Lid over a battery bay in a vehicle's deck. Datum: middle of the bay, top of the deck.

- Opening in the deck: 1,300 x 367 mm.
- M5 threads in the deck: nine along each long side at 160 mm pitch, y = ±198; one at each end, x = ±660.
- A foam gasket, 3 mm free, is bonded under the lid. Steel rings of 10 mm diameter set it to 2 mm at each screw.
- Cables and their clamps lie on the deck beyond x = ±675 and y = ±220.
- A load box hangs 31 mm above the deck.
- Dust and coolant mist, IP54. Nobody stands on it.
- It comes off only when the battery is renewed, and one person should manage it.
- 50 a year.

With 31 mm above the deck, and little load but the gasket's push, a flat sheet is enough. A folded rim would add stiffness, but would need corners welded and would crowd the cables.

I use S235, 2.28 mm thick, laser-cut and powder-coated. At 1,340 x 420 mm it weighs 1.34 x 0.42 x 17.9 = 10 kg, which one person can lift. The outline gives the gasket a band of 20 mm at the ends and 26 mm along the sides, and stops at least 5 mm short of cables and clamps.

Twenty holes of 5.5 mm take the M5 screws. The steel rings carry the clamping force, so the thin sheet isn't drawn down into the foam at each screw. Between screws the sheet bridges 160 mm along the sides and 199 mm at the ends; whether the seal holds IP54 there is to be tested. The corners are rounded to 10 mm.

CAD program (CadQuery, mm):

```python
"""Battery lid. Z = 0 is its underside, which the steel rings hold 2 mm above the deck."""

import cadquery as cq

THIN = 2.28
CLEAR = {3: 3.4, 4: 4.5, 5: 5.5, 6: 6.6, 8: 9, 10: 11, 12: 13.5}  # ISO 273 medium


def grid(xs, ys):
    return [(x, y) for y in ys for x in xs]


def row(count, pitch):
    return [(k - (count - 1) / 2) * pitch for k in range(count)]


def both(size):
    return -size, size


OPENING_LAP = 20
RIM_X = 650  # half the length of the opening in the deck
RIM_SCREW_X, LID_W, LID_L = RIM_X + OPENING_LAP / 2, 2 * (RIM_X + OPENING_LAP), 420
LID_SCREWS = grid(row(9, 160), both(198)) + grid(both(RIM_SCREW_X), [0])


def flat_cover(size, screws):
    return (
        cq.Workplane("XY")
        .rect(*size)
        .extrude(THIN)
        .edges("|Z")
        .fillet(10)
        .faces(">Z")
        .workplane(origin=(0, 0, 0))
        .pushPoints(screws)
        .hole(CLEAR[5])
    )


result = flat_cover((LID_W, LID_L), LID_SCREWS)
```
